A small drone's camera head holds its own tilt servo, and the servo's output has to be held still by the frame outside so that the head turns round it. This part makes that link on the left side and closes the cheek there. From the head's middle, along the tilt axis, the output runs from 8.5 to 10.7 mm. It has 12 teeth, 3.0 mm over the tips and 2.6 at the roots, and a 1.1 mm screw hole in its end.

The head has a 5.4 mm opening round the axis. The frame's cheek has a 5.1 mm hole, an outer face at 13.0 that measures 20.6 x 20.6, and two bosses ending at 16.0 with 1.1 mm pilots. They are 5.5 behind and 6.9 above the axis, and 1.0 behind and 6.9 below it. The face's corners are rounded: 10.2 at the front, 7 at the lower rear and 1.5 at the upper rear, where an ear runs on to the rest of the frame. Peak torque is 15 N mm, and play would show in the picture. Nothing may pass 18.6. Quantity: 20,000 a year.

Play is the main enemy, so the output is pressed into the part and not just slipped in. A 5 mm boss reaches through the cheek into the head and ends in a toothed socket, 0.015 mm tight on every side and 2.2 mm deep. A screw down the middle draws it home. The torque is small: 15 N mm at a radius of 1.4 mm is about 11 N, spread over 12 teeth, so ABS is enough.

The rest is a moulded cap with 1 mm walls. It follows the cheek's outline and ends at 18.2 mm, inside the limit, with a 0.9 mm chamfer round its face.

Two wells sink the side screws. Their 1 mm floors rest on the cheek's bosses, so the screws clamp solid plastic and not the hollow face. The middle screw has its own well inside the boss, with 1.2 mm under its head. All three go in from outside, along the tilt axis.

A web 4 mm wide, from 16.0 up to the face, joins the tube round each side well to the cap's side wall. On its own the tube would stop 0.01 to 0.03 mm short of the wall, from 16.0 to 16.9 mm, and no mould steel can be that thin. The steel beside the web is about 0.8 mm thick at its thinnest, under the face, where the wall's inside chamfer leans toward the tube.

The model, in CadQuery:

```python
"""Servo cap. Its boss is pressed on the servo's spline, and a screw draws it home."""

import math
import cadquery as cq

WALL = 1.2
THIN_WALL = 1.0
SMALL_SCREW_D = 1.4
CHEEK_R = 10.3
CHEEK_SEAM = 13.0
CHEEK_OUT = 18.2
CHEEK_CHAMFER = 0.9
CHEEK_PLAN = [(-CHEEK_R, -CHEEK_R, CHEEK_R - 0.1), (CHEEK_R, -CHEEK_R, 7), (CHEEK_R - 0.3, CHEEK_R, 1.5), (-CHEEK_R, CHEEK_R, CHEEK_R - 0.1)]
CHEEK_SCREWS, CHEEK_BOSS_X = [(5.5, 6.9), (1, -6.9)], 16
CHEEK_WEB_W = 4
PIVOT_D = 5
SPLINE_D, SPLINE_ROOT_D, SPLINE_TEETH, SPLINE_XS = 3, 2.6, 12, (8.5, 10.7)


def slope(angle):
    return math.tan(math.radians(angle))


def rim(corners, z, inset):
    """The closed outline through counterclockwise corners (x, y, radius) at height z, moved inward by inset."""
    points = [cq.Vector(x, y, z) for x, y, _ in corners]
    ends = []
    for k, point in enumerate(points):
        a = (point - points[k - 1]).normalized()
        b = (points[(k + 1) % len(points)] - point).normalized()
        corner = point + cq.Vector(-a.y - b.y, a.x + b.x, 0) * (inset / (1 + a.dot(b)))
        half_turn = math.acos(a.dot(b)) / 2
        r = max(corners[k][2] - inset, 0.2)
        run = r * math.tan(half_turn)
        middle = corner + (b - a).normalized() * (r / math.cos(half_turn) - r)
        ends.append((corner - a * run, middle, corner + b * run))
    edges = []
    for (start, middle, end), following in zip(ends, ends[1:] + ends[:1]):
        edges.append(cq.Edge.makeThreePointArc(start, middle, end))
        edges.append(cq.Edge.makeLine(end, following[0]))
    return cq.Wire.assembleEdges(edges)


def post(x, y, root, tip, d, draft=0.6):
    """A round boss or cored hole: d across at z = tip, wider toward z = root above it."""
    height = root - tip
    return cq.Workplane(obj=cq.Solid.makeCone(d / 2, d / 2 + height * slope(draft), height, cq.Vector(x, y, tip)))


def polar(r, angle):
    return r * math.cos(math.radians(angle)), r * math.sin(math.radians(angle))


def cheek_body(inset=0.0):
    levels = [
        (CHEEK_SEAM - inset, inset),
        (CHEEK_OUT - CHEEK_CHAMFER - inset * 0.42, inset + 0.08),
        (CHEEK_OUT - inset, inset + 0.08 + CHEEK_CHAMFER - inset * 0.58),
    ]
    return cq.Workplane(obj=cq.Solid.makeLoft([rim(CHEEK_PLAN, z, i) for z, i in levels], True))


def cheek_well(y, z, grow=0.0):
    return post(y, z, CHEEK_OUT + 1, CHEEK_BOSS_X + THIN_WALL - grow, 2.9 + 1.7 * grow)


def cheek_web(y, z):
    """Joins the tube round a side well to the nearer wall: the slit between them would be too thin for the mould's steel."""
    wall = math.copysign(CHEEK_R, z)
    length = abs(wall - z)
    height = CHEEK_OUT - CHEEK_BOSS_X
    spread = 2 * height * slope(0.6)
    return (
        cq.Workplane("XY", origin=(y, (z + wall) / 2, CHEEK_BOSS_X))
        .rect(CHEEK_WEB_W, length)
        .workplane(offset=height)
        .rect(CHEEK_WEB_W + spread, length + spread)
        .loft(ruled=True)
    )


def cheek_boss(end):
    r = PIVOT_D / 2
    return (
        cq.Workplane("XZ")
        .polyline([(0, end), (r - 0.35, end), (r - 0.06, end + 0.3), (r + 0.02, CHEEK_OUT - THIN_WALL / 2), (0, CHEEK_OUT - THIN_WALL / 2)])
        .close()
        .revolve(360, (0, 0, 0), (0, 1, 0))
    )


def spline(z0, z1, shrink=0.0):
    """The serrated end of the servo's output."""
    return (
        cq.Workplane("XY", origin=(0, 0, z0))
        .polyline([polar((SPLINE_ROOT_D if k % 2 else SPLINE_D) / 2 - shrink, k * 180 / SPLINE_TEETH) for k in range(2 * SPLINE_TEETH)])
        .close()
        .extrude(z1 - z0)
    )


def bores(points, z0, z1, d):
    return cq.Workplane("XY", origin=(0, 0, z0)).pushPoints(points).circle(d / 2).extrude(z1 - z0)


# z along the tilt axis from the head's middle, x to the rear and y up; the boss reaches through the frame's cheek into the head
cap = cheek_body().cut(cheek_body(THIN_WALL))
for y, z in CHEEK_SCREWS:
    cap = cap.union(cheek_well(y, z, THIN_WALL).intersect(cheek_body(THIN_WALL / 2)))
    cap = cap.union(cheek_web(y, z).intersect(cheek_body(THIN_WALL / 2)))
cap = cap.union(cheek_boss(SPLINE_XS[0]))

for y, z in CHEEK_SCREWS:
    cap = cap.cut(cheek_well(y, z))

result = (
    cap.cut(bores(CHEEK_SCREWS, CHEEK_SEAM, CHEEK_OUT, SMALL_SCREW_D + 0.2))
    .cut(spline(SPLINE_XS[0] - 1, SPLINE_XS[1], 0.015))
    .cut(post(0, 0, CHEEK_OUT + 1, SPLINE_XS[1] + WALL, 2.9))
    .cut(bores([(0, 0)], SPLINE_XS[0], CHEEK_OUT, SMALL_SCREW_D + 0.2))
)
```
